- A ring around a turning table, from which an operator reads the angle to 5° or finer. It can be set to zero at any position and locked again with a small key.
- Datum: the table's underside. The table's rim is 195 mm in diameter from 0 to 2 mm, then 191 mm up to its face at 13 mm. Fixtures overhang the face and must not touch the ring.
- The fixed base lies 0.5 mm below the datum and has one index line, so marks must reach down to it.
- Bench screws in the base must stay open from above; their holes begin 100.6 mm from the axis.
- Handled daily indoors, no load beyond a finger's push. Yearly need: 400.

The bench screws limit the ring to 201 mm, so it is 200 mm outside. The bore is 191.2 mm, a free turning fit on the table's rim. A recess 195.4 mm wide and 2 mm high lets the ring sit down on the ledge. It is 12 mm high and ends 1 mm below the table's face.

I turn it from 6061-T6 and anodise it black. The ticks are milled afterwards, so they show as bright metal. There is one every 2°, 3 mm long, and one every 10°, 4.5 mm long. At this diameter they are 3.5 mm apart, easy to tell by eye. Each is cut 0.2 mm deep with a 1 mm cutter and runs out at the lower edge, next to the index line.

Without figures, the 36 long ticks look alike: the operator can't tell which is zero and must count to read an angle. So the figures 0, 30, 60 and so on to 330 are engraved after anodising above their long ticks, 3 mm high and from 5.5 to 8.5 mm up. They rise to the right, so the reading grows as the table turns clockwise, seen from above. A 0.5 mm cutter draws them in straight strokes. It goes 0.2 mm deep at the middle of a figure and still 0.14 mm at the ends of the widest, which is 6.75 mm across, as the rim curves away there. The 0 is over the long tick 10° from a screw hole, so all the figures miss both holes.

Two M3 holes, 90° apart and 7.5 mm up, take set screws that grip the table's rim. The upper outside edge has a 1.5 mm chamfer for the fingers.

The part in CadQuery (millimetres):

```python
"""Scale ring."""

from math import cos, radians, sin
import cadquery as cq

EDGE, BREAK = 0.5, 0.3  # chamfers, and edges that are only broken
TABLE_D = 191
TABLE_H = 13
LEDGE_D = 195
LEDGE_H = 2
RING_D, RING_H, RING_EDGE, RING_PLAY = 200, TABLE_H - 1, 1.5, 0.2
TICKS, LONG_EVERY, TICK_SHORT, TICK_LONG, TICK_D, TICK_DEPTH = 180, 5, 3, 4.5, 1, 0.2
RING_SCREW_Z, RING_SCREW_ANGLES = 7.5, (10, 100)
FIGURE_EVERY, FIGURE_Z, FIGURE_H, FIGURE_D = 30, 5.5, 3, 0.5  # degrees, foot, height and cutter; as deep as the ticks


def polar(r, angle):
    return r * cos(radians(angle)), r * sin(radians(angle))


def turned(profile):
    """A solid of revolution about z, from (diameter, z) corners."""
    return (
        cq.Workplane("XZ")
        .polyline([(d / 2, z) for d, z in profile])
        .close()
        .revolve(360, (0, 0, 0), (0, 1, 0))
    )


RING_BORE, RING_RECESS = TABLE_D + RING_PLAY, LEDGE_D + 2 * RING_PLAY
RING_INSIDE = [(RING_RECESS, 0), (RING_RECESS, LEDGE_H), (RING_BORE + 2 * EDGE, LEDGE_H), (RING_BORE, LEDGE_H + EDGE)]
RING_MOUTH = [(RING_BORE + 2 * BREAK, RING_H), (RING_BORE, RING_H - BREAK)]
RING_CROWN = [(RING_D - 2 * RING_EDGE, RING_H), (RING_D, RING_H - RING_EDGE)]
RING_FOOT = [(RING_D - 2 * BREAK, 0), (RING_D, BREAK)]
TICK_R = RING_D / 2 + TICK_D / 2 - TICK_DEPTH


def on_rim(d, angle, z):
    """A workplane on the rim, facing outwards."""
    return cq.Workplane(cq.Plane((*polar(d / 2, angle), z), (0, 0, 1), (*polar(1, angle), 0)))


# Seven straight strokes make up the digits: x and y of the middle, then length along x and y, all in steps
FIGURE_STEP = (FIGURE_H - FIGURE_D) / 2
STROKES = {"a": (0, 2, 1, 0), "b": (0.5, 1.5, 0, 1), "c": (0.5, 0.5, 0, 1), "d": (0, 0, 1, 0),
           "e": (-0.5, 0.5, 0, 1), "f": (-0.5, 1.5, 0, 1), "g": (0, 1, 1, 0)}
DIGITS = ["abcdef", "bc", "abdeg", "abcdg", "bcfg", "acdfg", "acdefg", "abc", "abcdefg", "abcdfg"]


def engraving(number):
    """The cut of a number, upright on the rim at 0 degrees."""
    digits = str(number)
    cut = cq.Workplane("YZ", (RING_D / 2 - TICK_DEPTH, 0, FIGURE_Z + FIGURE_D / 2))
    for k, digit in enumerate(digits):
        for stroke in DIGITS[int(digit)]:
            x, y, w, h = STROKES[stroke]
            x += 2 * k - (len(digits) - 1)
            cut = (
                cut.moveTo(x * FIGURE_STEP, y * FIGURE_STEP)
                .rect(w * FIGURE_STEP + FIGURE_D, h * FIGURE_STEP + FIGURE_D)
                .extrude(1)
            )
    return cut


ring = turned([*RING_INSIDE, *reversed(RING_MOUTH), *RING_CROWN, *reversed(RING_FOOT)])

# A tick every 2 degrees, a long one every 10; they run out at the lower edge
for count, length in ((TICKS, TICK_SHORT), (TICKS // LONG_EVERY, TICK_LONG)):
    ticks = cq.Workplane("XY").polarArray(TICK_R, 0, 360, count).circle(TICK_D / 2).extrude(length)
    ring = ring.cut(ticks)

# A figure above every third long tick, rising to the right
for number in range(0, 360, FIGURE_EVERY):
    ring = ring.cut(engraving(number).rotate((0, 0, 0), (0, 0, 1), number))

for a in RING_SCREW_ANGLES:
    ring = ring.cut(on_rim(RING_D, a, RING_SCREW_Z).circle(3 / 2).extrude(-10))

result = ring
```
